In the 63 mm bore of a gripper's cylinder, a piston must travel 20 mm between two flat stops 47 mm apart, with air at up to 7 bar on either side. From the front stop, 3.5 mm air passages enter the bore at 4 mm and 45 mm and must not be shut off; the 22 mm rod comes from the front with a 17.96 mm nose, 8 mm long, tapped M10 x 15 deep and carrying a 15x1.5 O-ring, and an M10x20 cap screw, set to 25 N m, holds it. It carries a 63x53x3.4 packing, a 4 mm wide magnet ring of 55 mm bore and a 4 mm wide guide ring of 59 mm bore; we build 300 a year.

The stops and the travel leave exactly 27 mm of length. I turn the piston from 6061-T6 bar, with rim, grooves and rod socket in one chucking so that they run true to each other.

The rim is 62.4 mm, 0.3 mm clear of the bore all round, so the guide ring carries the side load and the aluminium doesn't rub. A 52 mm boss at each end meets the stop. The rim is set back 4 mm in front and 3 mm behind, which leaves a ring of space where air can enter at the end of the stroke.

The three grooves sit side by side between these reliefs. The socket is 18 mm wide and 7.5 mm deep, shorter than the nose, so the rod seats on its floor. Its tapered mouth leads the O-ring in. The screw head sinks 11.5 mm, below the rear stop face. That leaves 8 mm of metal under the head. At 25 N m the screw clamps with about 12.5 kN; with the whole closing pull of 1,916 N on top, the head presses the metal with about 136 MPa, and 6061-T6 yields only at 240 MPa or more.

The model, in CadQuery:

```python
"""Piston. Along z from the rod side. Its two bosses are the end stops, and leave a ring open to each port."""

import math
import cadquery as cq

CLEARANCE_HOLE = {2.5: 2.9, 6: 6.6, 8: 9, 10: 11}  # ISO 273, medium
COUNTERBORE = {6: 11, 8: 14, 10: 18}
EDGE = 0.5  # broken outer edges
SEAL_LEAD_ANGLE = 20
MOUTH_LEAD = 1.5
PISTON_D, PISTON_L, PISTON_BOSS_D = 62.4, 27, 52
FRONT_RELIEF, REAR_RELIEF = 4, 3
# Grooves: start, width, root
PACKING_GROOVE, MAGNET_GROOVE, BAND_GROOVE = (6.5, 3.8, 53), (12.5, 4.1, 55), (18.3, 4.1, 59)
SOCKET_D, SOCKET_DEPTH, PISTON_SCREW_SINK = 18, 7.5, 11.5
SEAL_SLOPE = math.tan(math.radians(SEAL_LEAD_ANGLE))


def half_section(points):
    """The half section of a turned piece, from (diameter, z) points."""
    return cq.Workplane("XZ").polyline([(d / 2, z) for d, z in points]).close()


def groove_ring(groove, outside_d):
    start, width, root = groove
    return (
        cq.Workplane("XY", origin=(0, 0, start))
        .circle((outside_d + 1) / 2)
        .circle(root / 2)
        .extrude(width)
    )


front, rear = FRONT_RELIEF, PISTON_L - REAR_RELIEF
piston = half_section([
    (0, 0), (PISTON_BOSS_D - 2 * EDGE, 0), (PISTON_BOSS_D, EDGE), (PISTON_BOSS_D, front), (PISTON_D - 2 * EDGE, front), (PISTON_D, front + EDGE),
    (PISTON_D, rear - EDGE), (PISTON_D - 2 * EDGE, rear), (PISTON_BOSS_D, rear), (PISTON_BOSS_D, PISTON_L - EDGE),
    (PISTON_BOSS_D - 2 * EDGE, PISTON_L), (0, PISTON_L)]).revolve(360, (0, 0, 0), (0, 1, 0))
for groove in (PACKING_GROOVE, MAGNET_GROOVE, BAND_GROOVE):
    piston = piston.cut(groove_ring(groove, PISTON_D))
socket = [(0, 0), (SOCKET_D + 2 * MOUTH_LEAD * SEAL_SLOPE, 0), (SOCKET_D, MOUTH_LEAD), (SOCKET_D, SOCKET_DEPTH), (0, SOCKET_DEPTH)]
piston = piston.cut(half_section(socket).revolve(360, (0, 0, 0), (0, 1, 0)))
piston = (
    piston.faces(">Z")
    .workplane(origin=(0, 0, PISTON_L))
    .cboreHole(CLEARANCE_HOLE[10], COUNTERBORE[10], PISTON_SCREW_SINK)
)

result = piston
```
